A safety scanner hangs at each front corner of a driverless truck, close to the floor. Below its window it needs a fence against pallet corners and rack posts.

Measure from the scanner's axis, and heights from the floor. The window spans 72 to 122 mm and must see freely through 270°. The scanner's foot is 80 mm across. A floor plate, its top at 33 mm, carries the fence. The plate's edge runs 80 mm to either side and 80 mm ahead of the axis, and on the outer side back to 85 mm behind it, with corners of 55 mm radius. On the inner side the chassis skin stands 72 mm behind the axis. Contact happens at creep speed, 0.3 m/s.

Left and right are mirror images; 600 a year in all.

The beam decides the height. The fence stands on the floor plate at 33 mm and ends at 70 mm, 2 mm under the window.

It is one strip of 5 mm S355, 37 mm high, laser-cut and bent round three corners of 55 mm outside radius. Its outer face is flush with the plate's edge, so a post slides along it instead of catching a step, and the seam can run along the joint. Inside, 35 mm remains to the scanner's foot, so a dent doesn't reach it.

On the inner side the strip starts 59 mm behind the axis, 13 mm short of the chassis skin. On the outer side it turns in behind the scanner and stops just short of the axis line, which stiffens the free end. The strip has no holes and equal edges, so the same part turned over serves the other corner.

CAD program (FreeCAD, mm):

```python
"""Lower guard. x runs outward from the truck's middle line, y backward from the chassis nose; the scanner's axis stands at (418, -65).
z = 0 is the floor plate's top, 33 above the floor."""

import math
import FreeCAD as App
import Part
from FreeCAD import Vector


def path(corners):
    """Lines through corners (x, y) or (x, y, radius), with a tangent arc at each radius."""
    edges, ends = [], []
    for k, corner in enumerate(corners):
        here, radius = Vector(*corner[:2]), corner[2] if len(corner) > 2 else 0
        if not radius:
            ends.append((here, None, here))
            continue
        back = (Vector(*corners[k - 1][:2]) - here).normalize()
        on = (Vector(*corners[(k + 1) % len(corners)][:2]) - here).normalize()
        half = back.getAngle(on) / 2
        reach = radius / math.tan(half)
        middle = here + (back + on).normalize() * (radius / math.sin(half) - radius)
        ends.append((here + back * reach, middle, here + on * reach))
    for k, (start, middle, end) in enumerate(ends):
        if middle is not None:
            edges.append(Part.Arc(start, middle, end).toShape())
        following = ends[(k + 1) % len(ends)][0]
        if (following - end).Length > 1e-6:
            edges.append(Part.LineSegment(end, following).toShape())
    return Part.Wire(edges)


GUARD_T, GUARD_R = 5, 55
GUARD_X0, GUARD_X1, GUARD_Y = 338, 498, -145
GUARD_LOW = (33, 70)
LOWER_LINE = [(GUARD_X0, -6), (GUARD_X0, GUARD_Y, GUARD_R), (GUARD_X1, GUARD_Y, GUARD_R), (GUARD_X1, 20, GUARD_R), (420, 20)]
INNER_R = GUARD_R - GUARD_T
INNER_LINE = [
    (GUARD_X0 + GUARD_T, -6),
    (GUARD_X0 + GUARD_T, GUARD_Y + GUARD_T, INNER_R),
    (GUARD_X1 - GUARD_T, GUARD_Y + GUARD_T, INNER_R),
    (GUARD_X1 - GUARD_T, 20 - GUARD_T, INNER_R),
    (420, 20 - GUARD_T),
]

section = Part.Face(path(LOWER_LINE + INNER_LINE[::-1]))
guard = section.extrude(Vector(0, 0, GUARD_LOW[1] - GUARD_LOW[0]))

result = guard
Part.show(result)
```
